- What it does: holds a small servo motor inside a robot's elbow and lets its belt be tensioned.
- Datum: the motor's axis, with "down" toward the driven pulley, whose centre is 115.6 mm below. That pulley is 120 mm across.
- Motor: 80 mm square flange, 10 mm thick, with a 70 mm pilot 3 mm high and four 5.5 mm holes on a 90 mm circle at 45°. It comes with its 56 mm pulley already fitted.
- Housing: two upright machined pads, 26 mm wide and 58 mm high, centred 60 mm to each side and 22 mm down. M6 threads at ±60 mm, 6 and 38 mm down. The motor hangs on the side away from the pads.
- Adjustment: 4 mm in all, up and down.
- Load: 9.6 N m at peak, a belt force of about 380 N.
- Room: 80 mm to each side, 50 mm up, with the upper corners rounded off.
- 300 needed yearly.

The pads lie beside and below the motor, so the plate is widest there, 144 mm, and narrows to 84 mm at the top, where nothing holds it. Its lower edge is 50 mm down. Even with the motor lowered by 2 mm it stays 3.6 mm above the driven pulley's rim.

The middle hole is 70.4 mm. It centres the motor's pilot, and the 56 mm pulley passes through it, so motor and pulley go in as one unit.

Four upright slots, 6.6 × 10.6 mm, give the 4 mm of travel. Friction must hold the belt force in them: four M6 screws at only 10 kN each hold 6 kN at a coefficient of 0.15, over fifteen times that force. Thick hardened washers bridge the slots.

At 6 mm thick the plate takes M5 threads of 1.2 diameters for the motor, with no nuts to reach behind. It is laser cut from S235, drilled and tapped in a jig, and zinc plated.

The model, in build123d:

```python
"""Axis 4 motor plate."""

from dataclasses import dataclass, replace
from math import cos, radians, sin
from build123d import *

def frame(on, x=0, y=0, z=0, flip=False, spin=0, way=Plane.XY):
    """A frame at x, y, z of another: laid along way, turned over, and spun about its own z."""
    return Plane(on.location * Pos(x, y, z) * way.location * Rot(0, 180 * flip, 0) * Rot(0, 0, spin))


LEAD = 0.5  # lead-in chamfer of seats and spigots
PITCH = {3: 0.5, 4: 0.7, 5: 0.8, 6: 1, 8: 1.25, 10: 1.5, 12: 1.75, 16: 2}
CLEARANCE = {3: 3.4, 4: 4.5, 5: 5.5, 6: 6.6, 8: 9, 10: 11, 12: 13.5, 16: 17.5}  # ISO 273, medium
PLATE_THICK = 6


@dataclass(frozen=True)
class Motor:
    """A servo motor: its flange's face on z = 0, the shaft along +z, the sockets at the back."""
    square: float
    flange: float
    pilot: float
    circle: float
    screw: int
    shaft: float
    shaft_long: float
    end_screw: int
    key_long: float
    stator: float  # lengths back from the flange's face
    brake: float
    encoder: float

    @property
    def holes(self):
        return ring(self.circle / 2, 4, 45)


MOTOR_80 = Motor(80, 10, 70, 90, 5, 19, 28, 6, 18, 100, 138, 163)


def polar(r, angle):
    return r * cos(radians(angle)), r * sin(radians(angle))


def ring(r, count, first=0):
    return [polar(r, first + 360 * k / count) for k in range(count)]


def corners(wide, high, x=0, y=0):
    return [(x + a * wide / 2, y + b * high / 2) for a, b in ((1, 1), (-1, 1), (-1, -1), (1, -1))]


CENTRE = [(0, 0)]


@dataclass(frozen=True)
class Cut:
    """One machined feature. Its place lies in the middle of its mouth, with z out of the metal."""
    kind: str  # drill, ream, tap, counterbore, bore, seat, pocket or flute
    place: Location
    d: float  # a pocket's corner diameter
    depth: float
    core: float = 0  # what a ring-shaped cut leaves standing
    size: tuple = ()
    pitch: float = 0
    through: bool = False
    flanks: tuple = ()  # the sides of a pocket, along its y, that are finished to a fit

    @property
    def drill_depth(self):
        return self.depth + (0 if self.through else 3 * self.pitch)

    @property
    def lead(self):
        """The large seats take O-rings, which want a longer lead-in."""
        return LEAD * (2 if self.d > 120 else 1)

    def solid(self):
        r, inner = self.d / 2, self.core / 2
        if self.kind == "pocket":
            return self.place * Solid.extrude(rounded(*self.size, r).face(), (0, 0, -self.depth))
        if self.kind == "flute":  # a ball mill's track along x, as far as the pocket that it ends in
            section = Plane.YZ * (rounded(self.d, 2 * self.depth, r) & rounded(2 * self.d, 2 * self.depth, at=[(0, -self.depth)]))
            return self.place * Solid.extrude(section.face(), (self.size[0], 0, 0))
        wall = [(r + self.lead, 0), (r, -self.lead)] if self.kind == "seat" else [(r, 0)]
        wall.append((r, -self.depth))
        if self.drill_depth > self.depth:
            wall += [(r - self.pitch / 2, -self.depth), (r - self.pitch / 2, -self.drill_depth)]
        point = 0.3 * self.d * (self.kind in ("drill", "ream") and not self.through)
        section = Wire.make_polygon([(x, 0, z) for x, z in [(inner, 0), *wall, (inner, wall[-1][1] - point)]])
        return self.place * Solid.revolve(Face(section), 360, Axis.Z)


def cuts(kind, on, d, mouth, floor, at=CENTRE, **more):
    """Like features at the points of a frame, each from one height in it to another."""
    return [Cut(kind, frame(on, x, y, mouth, flip=floor > mouth).location, d, abs(mouth - floor), **more) for x, y in at]


def tapped(on, d, mouth, floor, at=CENTRE, through=False):
    return cuts("tap", on, d, mouth, floor, at, pitch=PITCH[d], through=through)


def local(features, on):
    """The features in the coordinates of the piece that stands on that frame."""
    return [replace(c, place=on.location.inverse() * c.place) for c in features]


SLOTS_4 = corners(120, 32, y=-22)


def outline(points):
    """A polygon; a third number rounds that corner."""
    with BuildSketch() as sketch:
        Polygon(*[p[:2] for p in points], align=None)
        for x, y, *radius in points:
            if radius:
                fillet(sketch.vertices().sort_by_distance((x, y, 0))[0], radius[0])
    return sketch.sketch


def rounded(wide, high, r=0, at=CENTRE):
    with BuildSketch() as sketch:
        with Locations(*at):
            if not r:
                Rectangle(wide, high)
            elif 2 * r < min(wide, high):
                RectangleRounded(wide, high, r)
            else:
                SlotOverall(max(wide, high), 2 * r, rotation=90 * (high > wide))
    return sketch.sketch


def discs(d, at=CENTRE, bore=0):
    with BuildSketch() as sketch:
        with Locations(*at):
            Circle(d / 2)
            if bore:
                Circle(bore / 2, mode=Mode.SUBTRACT)
    return sketch.sketch


def slabs(sketch, z0, z1, draft=0, on=Plane.XY, edge=0):
    """The sketch extruded from one height of a frame to another, narrowing by the draft, with the far edge rounded."""
    way, solids = (0, 0, abs(z1 - z0)), []
    for face in sketch.faces():
        solid = Solid.extrude(face, way)
        if draft:
            solid = solid.draft(solid.faces().sort_by(Axis.Z)[1:-1], Plane.XY, draft)
        if edge:
            solid = solid.fillet(edge, solid.faces().sort_by(Axis.Z)[-1].edges())
        solids.append(on.location * Pos(0, 0, z0) * (solid if z1 > z0 else solid.mirror(Plane.XY)))
    return solids


def pad(sketch, z0, z1, draft=0, on=Plane.XY, edge=0):
    add(slabs(sketch, z0, z1, draft, on, edge))


def recess(sketch, z0, z1, draft=0, on=Plane.XY, edge=0):
    add(slabs(sketch, z0, z1, draft, on, edge), mode=Mode.SUBTRACT)


def machine(features, on=Plane.XY):
    """Takes the features out of the piece that stands on that frame."""
    for kind in ("pocket", "flute", "bore", "seat", "counterbore", "drill", "ream", "tap"):
        if tools := [c.solid() for c in local(features, on) if c.kind == kind]:
            add(tools, mode=Mode.SUBTRACT)


def plate(shape, thick, *holes, features=()):
    with BuildPart() as part:
        pad(shape, 0, thick)
        for hole in holes:
            recess(hole, 0, thick)
        machine(features)
    return part.part


MOTOR_PLATE_CUTS = tapped(Plane.XY, MOTOR_80.screw, PLATE_THICK, 0, MOTOR_80.holes, through=True)
BELT_TAKE_UP = 4  # travel in the motor plates' slots

shape = outline([(-72, -50, 8), (72, -50, 8), (72, 8, 8), (42, 42, 8), (-42, 42, 8), (-72, 8, 8)])
slots = rounded(CLEARANCE[6], CLEARANCE[6] + BELT_TAKE_UP, CLEARANCE[6] / 2, SLOTS_4)

result = plate(shape, PLATE_THICK, discs(MOTOR_80.pilot + 0.4), slots, features=MOTOR_PLATE_CUTS)
```
